A small servo lifts a plotter's pen arm, and this part holds it beside an upright post. The datum is the arm's 4 mm pivot shaft, which passes through post and plate and has a nut at each side to clamp them.

The post's flat face is 24 mm wide, from 4 mm on one side of the shaft to 20 mm on the other, where the servo goes. It takes two more M4 bolts 16 mm below the shaft, one directly under it and one 16 mm toward the servo. The servo's output axis belongs 32 mm to the side and 18.5 mm below the shaft. Its case is 12 × 22.8 mm, upright, with the middle 5.5 mm above the output and M2 ear holes 28 mm apart. Stall torque is 0.16 N·m. The kit sells 2,000 a year.

The servo stands clear of the post, so the plate is a short flat cantilever. Its load at stall is the servo's torque and the push of its horn on the arm. The torque, 0.16 N·m on ears 28 mm apart, is 5.7 N sideways at each screw. As the lift starts, the horn meets the arm 10 mm to the side of the output axis, so the push is 0.16 / 0.010 = 16 N, or 8 N down at each screw: √(5.7² + 8²) = 9.8 N together. The horn works about 11 mm in front of the plate's middle, and the twist of 16 × 11 = 176 N·mm puts less than 2 MPa in the 36 × 3 mm section. Acrylic 3 mm thick carries that, and a laser cuts the window and every hole in one pass without tooling.

The outline is 46 × 36 mm. The window measures 12.4 × 23.2 mm, 0.2 mm free all round the case, so the screws locate the servo by its ears. Their 2.2 mm holes leave only 1.3 mm of acrylic to the window. That is the weakest place, so those screws must be tightened gently.

Three 4.1 mm holes take the pivot shaft and the two bolts. With the pivot's own nuts clamping as well, the plate cannot turn on the post. A fourth hole completes the 16 mm square. The nearest of these holes is almost 8 mm from the window.

The part in CadQuery (millimetres):

```python
"""Servo plate, y up, its face on the post at z = 0.

The origin is on the edge away from the post, level with the middle of the servo's case; the pivot shaft's hole is at (42, 13).
"""

import cadquery as cq

GRID = 8
PITCH = 2 * GRID
HOLE = 4.1
ACRYLIC = 3
TAB_CORNER = 1.5
SERVO_PLATE_L, SERVO_PLATE_H = 46, 36
SERVO_INSET = 10
SERVO_WINDOW = (12.4, 23.2)
SERVO_EARS, M2_HOLE = 28, 2.2
SERVO_PLATE_HOLES = [(SERVO_INSET + i * PITCH, v) for i in (1, 2) for v in (-3, 13)]

# 9 g servo
servo_window = (
    cq.Workplane("XY")
    .center(SERVO_INSET, 0)
    .rect(*SERVO_WINDOW)
    .extrude(ACRYLIC)
    .edges("|Z")
    .fillet(0.5)
)
servo_ears = (
    cq.Workplane("XY")
    .center(SERVO_INSET, 0)
    .rarray(1, SERVO_EARS, 1, 2)
    .circle(M2_HOLE / 2)
    .extrude(ACRYLIC)
)

plate = (
    cq.Workplane("XY")
    .box(SERVO_PLATE_L, SERVO_PLATE_H, ACRYLIC, centered=(False, True, False))
    .edges("|Z")
    .fillet(TAB_CORNER)
    .cut(servo_window)
    .cut(servo_ears)
)
holes = cq.Workplane("XY").pushPoints(SERVO_PLATE_HOLES).circle(HOLE / 2).extrude(ACRYLIC)

result = plate.cut(holes)
```
